This is the rotating outer shell of a motor built into a robot's wheel. Measure depths from its open mouth. A magnet ring, 140 mm across and 26 mm long, sits from 10 to 36 mm deep; the fixed windings inside it reach 39 mm. A 42 x 12 mm bearing sits from 41 to 53 mm, on a fixed 20 mm axle that runs on to 67 mm. A cover with a spigot of 140 x 2 mm closes the mouth with six M4 screws on a 150 mm circle. A tyre on a steel band of 160.1 mm bore slides on from the far end; its 3 mm flange, open to 136 mm, lies beyond 47 mm and has six M4 holes on the same circle. The wheel carries 380 N and 15 Nm at peak, indoors. Yearly need: 200.

Magnets, bearing and tyre must all run true to one axis, so this is a turned part. I use 6061-T6 bar, light for a rotating part, and anodise it.

The outside is 160 mm, which gives the tyre 0.1 mm of play. The magnet ring is bonded into a 140.05 mm bore, against a shoulder at 36 mm that sets its depth. The wall between is 10 mm, and an M4 thread in its middle keeps 3 mm of metal on either side. Both screw circles are tapped 10 mm deep, one from each end, so the tyre comes off without opening the motor.

A 6 mm web starts 41 mm deep, 2 mm clear of the windings. The bearing needs more length than that, so a boss of 56 mm diameter stands out to 57 mm and leaves 7 mm of wall round it. The seat is 41.98 mm, a press fit, and a lip with a 35 mm opening stops the bearing and lets the axle through.

The part in CadQuery (millimetres):

```python
"""Hub drum. The hub cover is screwed to its mouth, and the tyre to its back. The mouth lies at z = 205, and depth runs from there toward +z."""

import math
import cadquery as cq


def ring(diameter, count, start=0):
    turns = [math.radians(start + k * 360 / count) for k in range(count)]
    return [(diameter / 2 * math.cos(a), diameter / 2 * math.sin(a)) for a in turns]


TYRE_W = 50
TYRE_X = 205
BEARING_D = 42
BEARING_W = 12
BEARINGS_X = (200, 246)
BOND = 0.05
RACE_SEAT = BEARING_D - 0.02
RACE_RELIEF = 35
DRUM_D, DRUM_PCD, DOME_D, DOME_X, DRUM_THREAD = 160, 150, 56, 262, 10
TYRE_FLANGE = (136, 3)
ROTOR_D, ROTOR_BORE, ROTOR_X, ROTOR_L = 140, 130, 215, 26
DRUM_BOLTS = ring(DRUM_PCD, 6)


def level(z):
    return cq.Plane(origin=(0, 0, z), xDir=(1, 0, 0), normal=(0, 0, 1))


def blind(plane, spots, d, pitch, thread, depth):
    """Tapped blind holes that go in against the plane's normal, each with its drill's point."""
    core = (d - pitch) / 2
    drill = (
        cq.Workplane("XZ")
        .polyline([(0, 0), (d / 2, 0), (d / 2, -thread), (core, -thread), (core, -depth), (0, -depth - 0.6 * core)])
        .close()
        .revolve(360, (0, 0), (0, 1))
        .val()
    )
    return cq.Workplane(plane).pushPoints(spots).eachpoint(lambda spot: drill.moved(spot), useLocalCoordinates=True)


def turned(profile):
    """Revolves an outline of (diameter, z) about the z axis."""
    return cq.Workplane("XZ").polyline([(d / 2, z) for d, z in profile]).close().revolve(360, (0, 0), (0, 1))


TYRE_END = TYRE_X + TYRE_W
DRUM_BACK, RACE_END = TYRE_END - TYRE_FLANGE[1], BEARINGS_X[1] + BEARING_W
DRUM_OUTSIDE = [(DRUM_D - 1, TYRE_X), (DRUM_D, TYRE_X + 0.5), (DRUM_D, DRUM_BACK - 1)]
DRUM_DOME = [(DOME_D - 4, DOME_X), (DOME_D, DOME_X - 2), (DOME_D, DRUM_BACK), (DRUM_D - 2, DRUM_BACK)]
DRUM_INSIDE = [(ROTOR_D + 1, TYRE_X), (ROTOR_D + BOND, TYRE_X + 0.5), (ROTOR_D + BOND, ROTOR_X + ROTOR_L), (ROTOR_BORE + 4, ROTOR_X + ROTOR_L), (ROTOR_BORE + 4, BEARINGS_X[1]),
               (BEARING_D + 1, BEARINGS_X[1]), (RACE_SEAT, BEARINGS_X[1] + 0.5), (RACE_SEAT, RACE_END), (RACE_RELIEF, RACE_END), (RACE_RELIEF, DOME_X)]

mouth = cq.Plane(origin=(0, 0, TYRE_X), xDir=(1, 0, 0), normal=(0, 0, -1))

result = (
    turned([*DRUM_OUTSIDE, *DRUM_DOME[::-1], *DRUM_INSIDE[::-1]])
    .cut(blind(mouth, DRUM_BOLTS, 4, 0.7, DRUM_THREAD, DRUM_THREAD + 2))
    .cut(blind(level(DRUM_BACK), DRUM_BOLTS, 4, 0.7, DRUM_THREAD, DRUM_THREAD + 2))
)
```
